The top cover of a shelf-carrying robot surrounds its round lifting deck. Heights are from the floor, positions from the deck's axis. Lowered, the deck's 560 mm body sinks through the cover, and its 616 mm rim overhangs with its underside at 291 mm. The cover rests on rails at 286.3 mm and is held by four M6 screws at 287 mm sideways and 228 mm fore and aft. The body below measures 655 × 814 mm at 261 mm height, with bowed ends and round corners. The dark shell's edge runs at 270 mm, but at the front corners it sweeps down to about 184 mm, where it meets a separate nose panel 250 mm off centre. From there the panel's edge rises to 277 mm and runs across the front at that height. Frame and cover may shift 2 mm against each other. Volume: 1,000 yearly; no closed mould can be paid for.

A part of this size without a closed mould means thermoforming: white ABS over a raised tool, trimmed on a router, with a 2.7 mm wall.

The top lies at 289 mm, which leaves 2 mm under the deck's rim. A 570 mm hole gives the deck's body 5 mm all round. The rim covers that gap, so little dirt falls in while the deck is down. Only about 30 mm of top remains beside the hole at the flanks, so the blend down to the sides is kept and stiffens this narrow strip.

The lower edge keeps a 1 mm seam to the shell and the nose panel, and follows the shell down at the front corners. Four 12 mm holes take 8 mm sleeves, which gives the 2 mm of float each way. The sleeves carry the screws' force, and the plastic can grow without cracking.

CAD program (build123d, mm):

```python
"""Hood."""

import math
from functools import cache
from build123d import *

def tan(angle):
    return math.tan(math.radians(angle))


def sin(angle):
    return math.sin(math.radians(angle))


def cos(angle):
    return math.cos(math.radians(angle))


def corners(x, y):
    return [(x, y), (x, -y), (-x, y), (-x, -y)]


SIDES = (1, -1)
UNDER = (Align.CENTER, Align.CENTER, Align.MAX)
WIDTH, LENGTH, CLEARANCE, HOOD_TOP = 680, 890, 22, 289
SIDE_LEAN, END_LEAN = 3, 9
END_R, CORNER_R = 650, 110  # the rear is bowed like the nose
CROWN, CROWN_SIDE, CROWN_END = 28, 11, 26  # height of the blend into the top, and its width at flanks and ends
WALL, SEAM = 2.7, 1  # the wall that the sheet thins to
FLANK_TOP = 270
CHIN_X, CHIN_Z = 104, 64  # lower corners of the nose panel
CHEEK_X, CHEEK_Z = 250, 184  # outer corners of the nose panel, where shell and hood meet it
BROW_X, BROW_Z = 220, 277  # upper corners of the nose panel
CORNER_VIEW, CORNER_OFF = 45, 520  # the hood's shoulders are laid out square to the corner, this far from the axis
SHOULDER_END, SHOULDER_R = 8, 260
HOOD_HOLE = 570
HOOD_SCREWS = corners(287, 228)
FLOAT = 2
LIMITER_D = 8
COVER_HOLE = LIMITER_D + 2 * FLOAT


def bores(places, diameter, depth):
    """Flat-ended bores in the part at hand, down from each place."""
    with Locations(*places):
        Cylinder(diameter / 2, depth, align=UNDER, mode=Mode.SUBTRACT)


def round_off(sketch, points, radius):
    """Rounds the corners of the sketch at hand that lie at these points."""
    fillet([v for v in sketch.vertices() if any(math.dist((v.X, v.Y), p) < 0.01 for p in points)], radius)


def plan_sizes(z, inset=0.0):
    """Half width, half length, corner radius and end radius of the leaning wall at a height."""
    rise = z - CLEARANCE
    return WIDTH / 2 - rise * tan(SIDE_LEAN) - inset, LENGTH / 2 - rise * tan(END_LEAN) - inset / cos(END_LEAN), CORNER_R - inset, END_R - inset


def corner_centre(half_w, half_l, corner, end):
    return half_w - corner, half_l - end + math.sqrt((end - corner) ** 2 - (half_w - corner) ** 2)


def plan(half_w, half_l, corner, end):
    """The body from above: straight flanks, bowed ends, round corners."""
    cx, cy = corner_centre(half_w, half_l, corner, end)
    tx, ty = cx * end / (end - corner), half_l - end + (cy - half_l + end) * end / (end - corner)
    with BuildSketch(mode=Mode.PRIVATE) as outline:
        with BuildLine():
            for s in (1, -1):
                Line((s * half_w, -s * cy), (s * half_w, s * cy))
                RadiusArc((s * half_w, s * cy), (s * tx, s * ty), -corner)
                RadiusArc((s * tx, s * ty), (-s * tx, s * ty), -end)
                RadiusArc((-s * tx, s * ty), (-s * half_w, s * cy), -corner)
        make_face()
    return outline.face()


@cache
def skin(inset=0.0, bottom=CLEARANCE):
    """The whole body as one solid, or the room that lies an inset inside it."""
    knee, crown = HOOD_TOP - CROWN, []
    for angle in range(0, 91, 15):
        z, turn = knee + (CROWN - inset) * sin(angle), 1 - cos(angle)
        half_w, half_l, corner, end = plan_sizes(z, inset)
        even = 0.3 * inset * sin(angle) ** 2 * sin(2 * angle)  # keeps the wall's thickness over the flank's tight blend
        side, nose = (CROWN_SIDE - inset) * turn + even, (CROWN_END - inset) * turn
        crown.append(Pos(Z=z) * plan(half_w - side, half_l - nose, corner - side, end - nose))
    with BuildPart(mode=Mode.PRIVATE) as body:
        loft([Pos(Z=bottom) * plan(*plan_sizes(bottom, inset)), crown[0]], ruled=True)
        loft(crown)
    return body.part


def nose_y(x, z, inset=0.0):
    """Where the bowed nose lies."""
    _, half_l, _, end = plan_sizes(z, inset)
    return -(half_l - end + math.sqrt(end**2 - x**2))


FRONT = Plane.XZ.offset(LENGTH / 2 + 5)  # seen from the front: x across, z up
CHEEK_U = CHEEK_X * cos(CORNER_VIEW) + nose_y(CHEEK_X, CHEEK_Z) * sin(CORNER_VIEW)


def corner_plane(side):
    """Square to a front corner; its x runs from the nose toward the flank on +x, and the other way on -x."""
    out = Vector(side * sin(CORNER_VIEW), -cos(CORNER_VIEW), 0)
    return Plane(out * CORNER_OFF, x_dir=(cos(CORNER_VIEW), side * sin(CORNER_VIEW), 0), z_dir=out)


def nose_outline(grow=0.0):
    """The nose panel from the front."""
    with BuildSketch(mode=Mode.PRIVATE) as outline:
        Polygon((-CHIN_X, CHIN_Z), (CHIN_X, CHIN_Z), (CHEEK_X, CHEEK_Z), (BROW_X, BROW_Z), (-BROW_X, BROW_Z), (-CHEEK_X, CHEEK_Z), align=None)
        for x, z, radius in ((BROW_X, BROW_Z, 45), (CHIN_X, CHIN_Z, 16), (CHEEK_X, CHEEK_Z, 6)):
            round_off(outline, [(x, z), (-x, z)], radius)
        if grow:
            offset(amount=grow)
    return outline.face()


def shoulder_outline(side, grow=0.0):
    """What is white at a front corner: above the line that sweeps from the nose panel up to the flank's top."""
    points = [(CHEEK_U - 20, CHEEK_Z - 10), (CHEEK_U - 2, CHEEK_Z - 2), (SHOULDER_END, FLANK_TOP), (200, FLANK_TOP), (200, 320), (CHEEK_U - 80, 320), (CHEEK_U - 80, CHEEK_Z)]
    with BuildSketch(mode=Mode.PRIVATE) as outline:
        Polygon(*[(side * u, z) for u, z in points[::side]], align=None)
        round_off(outline, [(side * SHOULDER_END, FLANK_TOP)], SHOULDER_R)
        round_off(outline, [(side * points[1][0], points[1][1])], 12)
        if grow:
            offset(amount=grow)
    return outline.face()


def prism(plane, face, depth=150):
    return Solid.extrude(plane * face, plane.z_dir * -depth)


def slab(z0, z1):
    return Solid.make_box(1000, 1000, z1 - z0, Plane((-500, -500, z0)))


@cache
def hollow_skin():
    with BuildPart(mode=Mode.PRIVATE) as shell:
        add(skin())
        add(skin(WALL, 0), mode=Mode.SUBTRACT)
    return shell.part


with BuildPart() as white:
    add(slab(FLANK_TOP + SEAM, 330))
    for side in SIDES:
        add(prism(corner_plane(side), shoulder_outline(side, -SEAM), 240))
with BuildPart() as hood:
    add(hollow_skin())
    add(white.part, mode=Mode.INTERSECT)
    add(prism(FRONT, nose_outline(SEAM)), mode=Mode.SUBTRACT)
    bores([(0, 0, HOOD_TOP + 2)], HOOD_HOLE, 8)
    bores([(x, y, HOOD_TOP + 2) for x, y in HOOD_SCREWS], COVER_HOLE, 8)

result = hood.part
```
